- What it does: covers and spreads the light of a blue LED board at a rounded corner of an indoor robot.
- Opening: in the top edge of a 3 mm acrylic band that follows the corner at R90 outside. Heights are from the band's lower edge.
- Seen from outside, right of the corner: the opening runs 95 mm straight on, with its sill at 10 mm.
- Round the corner: sill at 10 mm.
- Left of the corner: the sill rises to 19 mm within the first 12 mm, and ends 67 mm from the corner's start.
- The band's top is at 28 mm; a cover begins at 30 mm.
- The LED board's outer edge is an arc of R82 about the corner's centre.
- Outer face flush with the band. Load: wiping and handling.
- 300 a year.

The light has to look like part of the band, so I use the band's own stock: 3 mm acrylic, in pale blue, laser-cut flat and bent hot to R90. Flush outside, its inner face lies at R87, 5 mm clear of the LED board.

The lower edge follows the sill without a gap, so the lens stands on the band and can be cemented along that whole line. The ends and the slope keep 0.8 mm along the band, which is 0.54 mm square to the slope, because hot bending lets the length round the corner stray by some tenths. The top stops level with the band at 28 mm and stays clear of the cover.

Round the corner the lens is 18 mm high, where the LEDs sit. Toward the left it narrows to a tail 9 mm high, which carries some of the glow to the robot's end face. The slope between the two opens the inner corner under the tail from 90° to 138°. If that corner were sharp, acrylic could still crack there, so it has a radius of 1 mm. This takes up 0.4 mm of the gap beside it and leaves 0.4 mm; should the lens stray by the whole 0.8 mm, the band's corner lifts it by less than 0.1 mm.

CAD program (OpenSCAD, mm):

```openscad
// Mirrored lens. Rear left and front right, as seen from the robot's front. Drawn in place at the rear left; z is from the floor, and the band's lower edge is at z = 200.

$fn = 96;

HALF_W = 265;
HALF_L = 380;
CORNER = 90;
FLAT_X = HALF_W - CORNER;
WALL = 3;
SEAM_GAP = 0.8;  // a formed edge strays 0.5 and a cut one 0.3
Z_BAND_TOP = 228;
Z_LENS = 210;
Z_LENS_TAIL = 219;
LENS_X = 108;
LENS_Y = 195;
LENS_RAMP = 10;
LENS_INNER_R = 1;  // under the tail, where a sharp corner could crack
eps = 0.1;

// Points of the bend at radius r, from angle a to angle b.
function bend(r, a, b) = [
    for (i = [0 : $fn])
        let (t = a + (b - a) * i / $fn)
        [FLAT_X + r * cos(t), HALF_L - CORNER + r * sin(t)]
];

// The section of the bent sheet.
module folded() {
    polygon(concat(
        [[HALF_W, LENS_Y + SEAM_GAP]],
        bend(CORNER, 0, 90),
        [[LENS_X, HALF_L], [LENS_X, HALF_L - WALL]],
        bend(CORNER - WALL, 90, 0),
        [[HALF_W - WALL, LENS_Y + SEAM_GAP]]
    ));
}

// A lens from the rear, in x and z: full height round the corner, and a narrow tail toward the middle.
module lens_view(gap) {
    end = LENS_X + gap;
    far = HALF_W + 1;
    top = Z_BAND_TOP + 1;
    offset(r = -LENS_INNER_R) offset(delta = LENS_INNER_R)
        polygon([
            [end, top],
            [end, Z_LENS_TAIL],
            [FLAT_X - LENS_RAMP + gap - 2, Z_LENS_TAIL],
            [FLAT_X + gap - 2, Z_LENS],
            [far, Z_LENS],
            [far, top]
        ]);
}

// Rear right and front left.
module lamp_lens() {
    intersection() {
        translate([0, 0, Z_LENS - eps])
            linear_extrude(height = Z_BAND_TOP - Z_LENS + eps)
                folded();
        translate([0, HALF_L + 1, 0])
            rotate([90, 0, 0])
                linear_extrude(height = HALF_L + 1)
                    lens_view(SEAM_GAP);
    }
}

mirror([1, 0, 0]) lamp_lens();
```
